The control console of a garden robot stands on a flat lid, and the joint between them must keep out a hose jet (IPX6). We need the seal for it, 20,000 a year.

The console's foot is a wall 2.4 mm thick. Its outer line is a symmetric hexagon with half-widths of 43 mm at y −223, 56 at y −110 and 41 at y −85, and corner radii of 11, 12 and 10. (y is measured from the drive axle, and x from the centreline.) Screw bosses inside the console hold the foot 1.3 mm above the lid. The nearest are at x ±42, y −130, and about 6.5 mm across. The lid is flat well beyond the foot. Nothing moves once it is screwed down, and the screws should not have to fight the seal.

The gap is fixed at 1.3 mm, so I choose a free thickness that gives a sure squeeze at low force. Closed-cell EPDM sponge, 2 mm thick, is pressed down by 35%. Solid rubber at that squeeze would load the screws and bow the foot between them.

The ring follows the foot's hexagon. It starts 0.4 mm outside the wall and ends 4 mm inside the outer line, so it is 4.4 wide under a 2.4 mm wall. That leaves 0.4 outside and 1.6 inside for a ring laid slightly off, and it still clears the nearest bosses.

It is flat and the same thickness everywhere, so a steel-rule die cuts it from sheet in one stroke, with no joint in the ring.

The model, in CadQuery:

```python
"""Console gasket."""

import cadquery as cq

GASKET_T = 2
POD = [(43, -223, 11), (56, -110, 12), (41, -85, 10)]


def both(corners):
    """A symmetric outline from its right half."""
    return [*corners, *((-c[0], *c[1:]) for c in corners[::-1] if c[0])]


def prism(start, end, inset=0.0):
    """The pod's rounded outline, moved inward by inset, from start to end."""
    body = (
        cq.Workplane("XY", origin=(0, 0, start))
        .polyline([(x, y) for x, y, _ in both(POD)])
        .close()
        .offset2D(-inset, "intersection")
        .extrude(end - start)
    )
    for place, (_, _, radius) in zip(("<Y", "<X or >X", ">Y"), POD):
        body = body.edges(f"|Z and ({place})").fillet(radius - inset)
    return body


result = prism(0, GASKET_T, -0.4).cut(prism(-1, 3, 4))
```
